The clear guard behind the stacker's mast needs a fixing partway up each side. Take the rear face of the mast's upright as datum, and the inner edge of that face for sideways sizes. The face is 50 mm wide, flat steel.

The guard is a 4 mm sheet whose front face lies 50 mm behind the datum. Its 6 mm hole is 17 mm inward of the edge, and an M5 x 12 screw comes through it from behind. The moving inner mast passes inward of the edge, 10 mm ahead of the datum, so stay behind the datum there.

Someone may lean on the guard: allow 300 N at this screw. Left and right sides are mirror images. 200 a year.

A flat plate lying level bridges the 50 mm, so nothing needs bending. It is welded to the upright along 35 mm and slants inward to the screw. Its inner edge runs backward as it goes inward, which keeps it behind the datum and clear of the moving mast.

The plate is 12 mm thick because the screw enters its edge: an M5 thread leaves 3.5 mm of steel on either side. The thread is 12 mm deep, and the screw uses 8 mm of it. Leaning on the guard with 300 N, about 35 mm to the side of the weld's middle, bends the root with only about 4 MPa.

The thread sits at mid-thickness, so the same plate turned over fits the other side. S355 is laser-cut, tapped, welded to the mast and coated with it.

The model, in build123d:

```python
"""Guard lug. From the +y upright's back to the mast guard; turned over for the other side.

The origin is the truck's: the upright's rear face, the brief's datum, is at x = -170, and its inner edge at y = 302.
Backward is -x, inward is -y, and z = 0 is the plate's mid-thickness. AFT, +x, leads from the guard to the upright."""

from math import acos, sin, tan
from build123d import *

SIDES = (1, -1)
AFT = (1, 0, 0)
CUT = Mode.SUBTRACT
PITCH = {3: 0.5, 4: 0.7, 5: 0.8, 6: 1, 8: 1.25, 10: 1.5, 12: 1.75, 16: 2}
PROFILE_W = 100
OUTER_H = 50
OUTER_X = -120
OUTER_Y = 352
OUTER_BACK = OUTER_X - PROFILE_W / 2
CROSSBAR_X = (-220, -165)
CROSSBAR_Z = 1695
CROSSBAR_T = 50
GUARD_LUG_Z = 1006
GUARD_LUG_T = 12
GUARD_SCREWS = [(s * 285, z) for z in (GUARD_LUG_Z, CROSSBAR_Z + CROSSBAR_T / 2) for s in SIDES]


def shape(*corners):
    """The face inside corners (x, y) or (x, y, radius)."""
    points, edges, ends = [Vector(c[0], c[1]) for c in corners], [], []
    for k, corner in enumerate(corners):
        p = points[k]
        back, on = (points[k - 1] - p).normalized(), (points[(k + 1) % len(points)] - p).normalized()
        radius, half = corner[2] if len(corner) > 2 else 0, acos(max(-1, min(1, back.dot(on)))) / 2
        ends.append((p + back * (radius / tan(half)), p + on * (radius / tan(half))))
        if radius:
            edges.append(Edge.make_three_point_arc(ends[k][0], p + (back + on).normalized() * (radius / sin(half) - radius), ends[k][1]))
    edges += [Edge.make_line(ends[k - 1][1], ends[k][0]) for k in range(len(ends)) if (ends[k - 1][1] - ends[k][0]).length > 1e-6]
    face = Face(Wire.combine(edges)[0])
    return face if face.normal_at().Z > 0 else -face


def outline(*corners, mode=Mode.ADD):
    add(shape(*corners), mode=mode)


def rod(d, at, way, length, mode=Mode.ADD):
    add(Solid.make_cylinder(d / 2, length, Plane(at, z_dir=way)), mode=mode)


def bore(d, at, way, length):
    rod(d, at, way, length, CUT)


def tapped(d, at, way, depth):
    """A blind thread, with its tap drill three pitches deeper."""
    bore(d, at, way, depth)
    bore(round(d - PITCH[d], 2), at, way, depth + 3 * PITCH[d])


y = GUARD_SCREWS[0][0]
with BuildPart() as part:
    with BuildSketch():
        outline((OUTER_BACK, OUTER_Y - OUTER_H), (OUTER_BACK, OUTER_Y - 15), (CROSSBAR_X[0], y + 18), (CROSSBAR_X[0], y - 12), (-198, y - 12, 5))
    extrude(amount=GUARD_LUG_T / 2, both=True)
    tapped(5, (CROSSBAR_X[0], y, 0), AFT, 12)

result = part.part
```
